Three AAA cells in a toy gamepad need a cover that opens only with a tool and keeps hold of its own screw, 200,000 a year. From the point of the gamepad's flat underside midway between its two sticks, with y toward the top edge and z inward, the recess is 1.3 mm deep and spans x = ±26.2 and y = -26 to 8.2; the screw, 2 mm with a neck 1.4 mm thick and 2 mm long and a 3.8 mm head, goes in at (0, 12.2), where the recess is 7 mm across and 3 mm deep, joined by a 6 mm wide channel. At the lower edge two windows 6.4 mm wide at x = ±12 run on to y = -27.4 and 2.9 mm in, and open behind the 1.5 mm thick wall that begins there. The cells, 10.3 mm thick, lie along x at y = -20.4, -9.5 and 1.4, in 10.6 mm cradles at x = ±12, with their undersides 1.85 mm in, and push outward with 17 N in a half-metre fall.

The door lies flush with the gamepad's back, so it is a 1.3 mm plate of ABS, 0.2 mm smaller than its recess all round. Two tabs, 6 mm wide, hook over the wall inside the windows. The door tips in there and swings shut, so one screw is enough.

A tongue reaches out to a cup for the screw, whose head sinks below the surface. The hole in the cup is 1.7 mm: the 2 mm thread has to be driven through it once, and after that only the 1.4 mm neck is loose in it. The cup's floor is 1.2 mm thick, so the 2 mm neck has room to move and the screw stays with the door.

In a fall the screw takes about 7.7 N. At the root of the tongue, 4.2 mm away, that makes about 20 MPa, which ABS stands.

Two low ribs at x = ±12 reach 1.7 mm in, just short of the cells, and keep them in their cradles with 0.3 mm of play. The door is injection moulded, and the parting steps up under the tabs, so it needs no slides.

The model, in CadQuery:

```python
"""Pad door."""

import math
import cadquery as cq

PAD_WALL = 1.5
AAA_Z = 7
BOX_X = 25
BOX_Y0 = -26
BOX_Y1 = 7
BOX_WALL = 1.2
CRADLE_X = 12
CRADLE_D = 10.6
DOOR_T, DOOR_SCREW_Y, DOOR_CUP, DOOR_TAB_X, DOOR_FLOOR = 1.3, 12.2, 3, 12, 1.2
DOOR_HOLE = 1.7


def tan(degrees):
    return math.tan(math.radians(degrees))


def post(x, y, z0, z1, d, draft):
    """A round post of diameter d at z1, which spreads by the draft toward z0."""
    h = z1 - z0
    return cq.Workplane(obj=cq.Solid.makeCone(d / 2 + h * tan(draft), d / 2, h, cq.Vector(x, y, z0), cq.Vector(0, 0, 1)))


x, y0, y1 = BOX_X + BOX_WALL - 0.2, BOX_Y0 + 0.2, BOX_Y1 + BOX_WALL - 0.2
part = (
    cq.Workplane("XY")
    .polyline([(-x, y0), (x, y0), (x, y1), (2.8, y1), (2.8, DOOR_SCREW_Y), (-2.8, DOOR_SCREW_Y), (-2.8, y1), (-x, y1)])
    .close()
    .extrude(DOOR_T)
    .union(post(0, DOOR_SCREW_Y, 0, DOOR_CUP, 6.5, 1))
    .cut(post(0, DOOR_SCREW_Y, -1, DOOR_CUP - DOOR_FLOOR, 4.3, 1))
    .cut(cq.Workplane("XY").center(0, DOOR_SCREW_Y).circle(DOOR_HOLE / 2).extrude(DOOR_CUP))
)

# keep the cells in their cradles
ribs = (
    cq.Workplane("XY", origin=(0, (y0 + 2.5 + BOX_Y1 - 1) / 2, DOOR_T))
    .pushPoints([(-CRADLE_X, 0), (CRADLE_X, 0)])
    .rect(1, BOX_Y1 - 1 - (y0 + 2.5))
    .extrude(AAA_Z - CRADLE_D / 2 - DOOR_T)
)
part = part.union(ribs)

tab = [(y0 + 1.4, 0), (y0 + 1.4, 2), (y0 + 0.7, 2.7), (y0 - 2.8, 2.7), (y0 - 3.2, 2.3), (y0 - 3.2, PAD_WALL + 0.1), (y0 - 1.1, PAD_WALL + 0.1), (y0 - 0.3, 0)]
for at in (-DOOR_TAB_X, DOOR_TAB_X):
    part = part.union(cq.Workplane("YZ", origin=(at - 3, 0, 0)).polyline(tab).close().extrude(6))

result = part
```
